Job: the outer link of a prosthetic thumb, light, visible and shaped like a thumb. Datum: its joint's axis, x to the tip, z out of the back.

A metal tongue carries the joint and must be fixed in your link. The tongue is round about the axis, with an ear reaching 7.4 mm from it, and has a flat tang 5 mm wide, from z -1 to 4.2, ending at x 16.5. The cheeks of the link before yours reach 7 mm past the axis and are 17 mm apart over their outsides. Your link turns 69 degrees toward the palm.

A soft pad covers the tip and the palm side as far back as about x 12, and needs a firm core inside it. The finished tip lies near x 48. It sees 40 N bending it back and 44 N sideways, plus sweat and knocks. The quantity is 150 a year.

At 150 a year a sculpted shape like this is best sintered in PA12. It is light, needs no mould, and takes the same lacquer as any visible skin.

The tang is bonded in a pocket of 5.5 x 5.7 mm, 0.25 clear all round for glue and print tolerance. Beyond it the link is solid. At the tang's end, 40 N on the tip, 31.5 mm further out, is about 1.3 N m, some 4 MPa in a section near 18 x 10.

Round the axis I clear a radius of 7.8 mm for ear and cheeks, and relieve the palm side so that the joint can close. The back ends bluntly 4.3 mm from the axis.

For the pad, tip and palm side are cut back, which still leaves about 1.4 mm under the tang. A tapered core runs on from x 24 to 45, from 14.6 wide down to 10.2, with a domed end. A shallow wrinkle, 1 mm wide, crosses the palm side at x 10.5.

CAD program (CadQuery, mm):

```python
"""Thumb end link."""

import math
import cadquery as cq

FAR = 60  # past any skin
PRINT_PLAY = 0.25


def polar(radius, angle):
    return radius * math.cos(math.radians(angle)), radius * math.sin(math.radians(angle))


THUMB_END_ROWS = [
    (-7.2, -8.5, 8.5, -7.3, 7.4, 3, 0), (8, -8.7, 8.7, -6.6, 7.8, 3, 0), (20, -9, 9, -5.8, 7.8, 2.8, 0), (27, -9, 9, -6.6, 7.2, 2.5, 0),
    (35, -8.6, 8.6, -7.7, 4.7, 2.3, -1.5), (39, -7.8, 7.8, -7.4, 3, 2.2, -2.5), (48, -6.8, 6.8, -6.8, 1.6, 2.2, -3)]
JOINT_R = 7.8
THUMB_CREASE = 53  # the palm side of the middle joint is relieved beyond this angle
THUMB_LIP = 4.3  # the back of the thumb's end link ends bluntly this far from its joint
TANG_END = 16.5
TANG_W = 5
TANG_Z = (-1, 4.2)
TIP_DOME = (3.6, "dome")
TIP_WALL = 1.7
TIP_SEAM_DEPTH = 0.45
WRINKLE_X, WRINKLE_W, WRINKLE_Z = 10.5, 1, (-FAR, 0)  # on the thumb's palm side
THUMB_PAD_SIDE = [(30.5, 10), (27.2, -0.6), (17.5, -2.2), (12.5, -4.6), (12.5, -12), (55, -12), (55, 10)]


def section(x, y0, y1, z0, z1, n, mid):
    """The outline across X at x: y0 to y1 wide at height mid, z0 to z1 high. n: 2 an ellipse, 3 full, 6 nearly square."""
    y, half, edges = (y0 + y1) / 2, (y1 - y0) / 2, []
    for high in (z1 - mid, z0 - mid):
        turns = [k * math.pi / 400 for k in range(401)]
        rise = [abs(math.sin(t)) ** (2 / n) if 0 < k < 400 else 0 for k, t in enumerate(turns)]
        fine = [cq.Vector(x, y + half * math.copysign(abs(math.cos(t)) ** (2 / n), math.cos(t)), mid + high * r) for t, r in zip(turns, rise)]
        run = [0]
        for a, b in zip(fine, fine[1:]):
            run.append(run[-1] + (b - a).Length)
        points = [fine[0]]
        for k in range(1, 12):
            s = run[-1] * k / 12
            i = sum(r <= s for r in run) - 1
            points.append(fine[i] + (fine[i + 1] - fine[i]) * ((s - run[i]) / (run[i + 1] - run[i])))
        points.append(fine[-1])
        ways = [cq.Vector(0, 0, math.copysign(run[-1] / 12, way * high)) for way in (1, -1)]
        edges.append(cq.Edge.makeSpline(points, tangents=ways, parameters=[float(k) for k in range(13)], scale=False))
    return cq.Wire.assembleEdges(edges)


def rounded(s, depth, how):
    """Rows that close the end s over depth: a "dome", or a barrel about "y"."""
    x, y0, y1, z0, z1, n, mid = s
    y, out = (y0 + y1) / 2, []
    for f in (0.12, 0.2, 0.3, 0.4, 0.5, 0.6, 0.7, 0.8, 0.87, 0.93, 0.97, 0.99, 1):
        fy = {"dome": f, "y": 1}[how]
        out.append((x + depth * (1 - math.sqrt(1 - f * f)), y + (y0 - y) * fy, y + (y1 - y) * fy, mid + (z0 - mid) * f, mid + (z1 - mid) * f, n, mid))
    return out


def even(rows):
    """Rows at even steps, on curves that pass through the given ones and never overshoot them: a loft through uneven sections bulges."""
    steps = [math.hypot(b[0] - a[0], max(abs(v - u) for u, v in zip(a[1:5], b[1:5]))) for a, b in zip(rows, rows[1:])]
    rates = [[(v - u) / h for u, v in zip(a, b)] for a, b, h in zip(rows, rows[1:], steps)]
    slopes = [rates[0], *([2 * p * q / (p + q) if p * q > 0 else 0 for p, q in zip(a, b)] for a, b in zip(rates, rates[1:])), rates[-1]]
    out, count = [], min(max(round(sum(steps) / 15), 20), 40)
    for i in range(count):
        s, k = i * sum(steps) / (count - 1), 0
        while k < len(steps) - 1 and s > steps[k]:
            s, k = s - steps[k], k + 1
        t, h = s / steps[k], steps[k]
        out.append([(1 + 2 * t) * (1 - t) ** 2 * a + t * (1 - t) ** 2 * h * p + t * t * (3 - 2 * t) * b + t * t * (t - 1) * h * q
                    for a, b, p, q in zip(rows[k], rows[k + 1], slopes[k], slopes[k + 1])])
    return out


def laid(rows, wall, start, end, past):
    rows = [(*r[:6], r[6] if len(r) > 6 else (r[3] + r[4]) / 2) for r in rows]
    if wall:
        slope = lambda k, i: (rows[min(k + 1, len(rows) - 1)][i] - rows[max(k - 1, 0)][i]) / (rows[min(k + 1, len(rows) - 1)][0] - rows[max(k - 1, 0)][0])
        rows = [(r[0], *(r[i] + wall * math.hypot(1, slope(k, i)) * (1 if i % 2 else -1) for i in range(1, 5)), *r[5:]) for k, r in enumerate(rows)]
    for way, how in ((1, start), (-1, end)):
        first, rest = (rows[0], rows[1:]) if way > 0 else (rows[-1], rows[-2::-1])
        first = (first[0] + way * (wall if how else -past * bool(wall)), *first[1:])
        rows = ((rounded(first, way * max(how[0] - wall, 1), how[1]) if how else [first]) + rest)[::way]
    return even(rows)


def body(rows, wall=0.0, start=None, end=None):
    """A smooth solid along X through the rows; start and end close it. With wall: the room inside, which runs past an open end."""
    return cq.Workplane(obj=cq.Solid.makeLoft([section(*row) for row in laid(rows, wall, start, end, 1.0)]))


def block(xs, ys, zs):
    spans = (xs, ys, zs)
    return cq.Workplane("XY").box(*(b - a for a, b in spans)).translate(tuple(sum(span) / 2 for span in spans))


def both(half):
    return -half, half


def about(middle, half):
    return middle - half, middle + half


def grown(span, by):
    return span[0] - by, span[1] + by


def end_skin(rows):
    return body(rows, start=(-rows[0][0], "y"), end=TIP_DOME)


def tip_core(rows):
    """The tapered spigot on which a pad is bonded."""
    root, tip = rows[3], rows[-1]
    return body([(root[0] - 3, root[1] + TIP_WALL, root[2] - TIP_WALL, root[3] + 1.2, root[4] - TIP_WALL, 2.4),
                 (tip[0] - 3, tip[1] + TIP_WALL, tip[2] - TIP_WALL, root[3] + 1.5, tip[4] - TIP_WALL, 2.2)], end=(3, "dome"))


def groove(rows, xs, zs):
    """A shallow band round an end link."""
    return block(xs, both(FAR), zs).cut(body(rows, TIP_SEAM_DEPTH))


rows = THUMB_END_ROWS

# room for the tongue and the first link's cheeks, and the crease
joint_room = (
    cq.Workplane("XZ").circle(JOINT_R).extrude(FAR, both=True)
    .union(cq.Workplane("XZ").polyline([(0, 0), (0, -FAR), polar(FAR, -THUMB_CREASE)]).close().extrude(FAR, both=True))
    .union(block((0, THUMB_LIP), both(FAR), (0, FAR)))
)

link = (
    end_skin(rows)
    .cut(cq.Workplane("XZ").polyline(THUMB_PAD_SIDE).close().extrude(FAR, both=True))
    .cut(groove(rows, about(WRINKLE_X, WRINKLE_W / 2), WRINKLE_Z))
    .union(tip_core(rows))
    .cut(joint_room)
    .cut(block((0, TANG_END), both(TANG_W / 2 + PRINT_PLAY), grown(TANG_Z, PRINT_PLAY)))
)

result = link
```
